Nineteen fixed contacts pass 24 V power and signals when a robot picks up a tool. One insulating part holds them in the floor of an aluminium housing.

Datum: the axis of the floor's 26 mm bore and the floor of the pocket in front of it, z into the housing.

- Floor: 8 mm thick. Pocket: 33 × 46 mm, 5 mm deep, corner radii 7 mm at the −y end and 14 mm at the +y end.
- M3 threads in the pocket floor at y = ±18.
- Contacts: 4.2 mm triangular pitch in a hexagon, rows along y; shank 2.5 mm, 2.545 over its barbs, 10 mm long; head 3.2 × 2.6 mm, its face at z = −4.6.
- Spring probes press each contact with 3 N, 57 N in all, towards +z.
- Coolant must not pass into the housing. A 23 × 1.5 mm O-ring is available.
- It must not go in turned round.
- 5 to 55 °C; 400 a year.

Acetal insulates, takes up little water and cuts cleanly, so the block is turned from rod, then drilled and outlined on the mill. At this volume no mould is needed.

The flange is 2 mm thick, which brings the contact faces to z = −4.6, and the probes press it against the pocket floor. Its outline follows the pocket with 0.1 mm of play a side. The unequal corner radii let it in one way round only.

The spigot fills the 8 mm floor. Pressing in nineteen barbed shanks swells it by an estimated 0.12 mm, so it is turned to 25.78 mm for the 26 mm bore. The O-ring groove is 2.2 mm wide and turned to 23.6 mm at its root, which the contacts swell by about as much. That leaves 1.14 mm for the 1.5 mm cord, a squeeze of 24%, which suits a seal that stands still. Between the groove and the outermost contact holes 2.15 mm of plastic remains. Two 3.4 mm holes take the screws.

CAD program (CadQuery, mm):

```python
"""Contact block. z = 0 is the flange's outer face, 2 mm in front of the pocket floor; z runs into the housing."""

from math import sqrt
import cadquery as cq

CLEARANCE = {3: 3.4, 4: 4.5, 5: 5.5, 6: 6.6, 8: 9.0}
LEAD = 0.3  # chamfer round the flange, on the side that enters the pocket first
EDGE = 0.5  # lead-in of the spigot
GLAND_DEPTH = 1.2
GLAND_W = 2.2
BLOCK_D, BLOCK_H, BLOCK_PLAY, BLOCK_GROOVE_Z = 26, 10, 0.1, 4
BLOCK_SWELL = 0.12  # its spigot is turned under size by what the pressed contacts swell it
FLANGE_W, FLANGE_L, FLANGE_T, FLANGE_CORNERS = 33, 46, 2, (7, 14)  # its flanks clock the block, and its unequal ends let it in one way round only
BLOCK_M = 3
BLOCK_SCREWS = [(0, -18), (0, 18)]
CONTACT_PITCH = 4.2
CONTACT_D = 2.5
CONTACTS = [(row * CONTACT_PITCH * sqrt(3) / 2, (k - (4 - abs(row)) / 2) * CONTACT_PITCH) for row in range(-2, 3) for k in range(5 - abs(row))]

r, root = (BLOCK_D - BLOCK_PLAY - BLOCK_SWELL) / 2, BLOCK_D / 2 - GLAND_DEPTH

flange = (
    cq.Workplane("XY")
    .box(FLANGE_W - 2 * BLOCK_PLAY, FLANGE_L - 2 * BLOCK_PLAY, FLANGE_T, centered=(True, True, False))
    .edges("|Z and <Y").fillet(FLANGE_CORNERS[0] - BLOCK_PLAY)
    .edges("|Z and >Y").fillet(FLANGE_CORNERS[1] - BLOCK_PLAY)
    .faces(">Z").edges().chamfer(LEAD)
)

spigot = (
    cq.Workplane("XZ")
    .polyline([
        (0, 0), (r, 0), (r, BLOCK_GROOVE_Z), (root, BLOCK_GROOVE_Z), (root, BLOCK_GROOVE_Z + GLAND_W), (r, BLOCK_GROOVE_Z + GLAND_W),
        (r, BLOCK_H - EDGE), (r - EDGE, BLOCK_H), (0, BLOCK_H)])
    .close()
    .revolve(360, (0, 0, 0), (0, 1, 0))
)

block = (
    flange.union(spigot)
    .faces(">Z").workplane(origin=(0, 0, 0))
    .pushPoints(CONTACTS).hole(CONTACT_D)
    .pushPoints(BLOCK_SCREWS).hole(CLEARANCE[BLOCK_M])
)

result = block
```
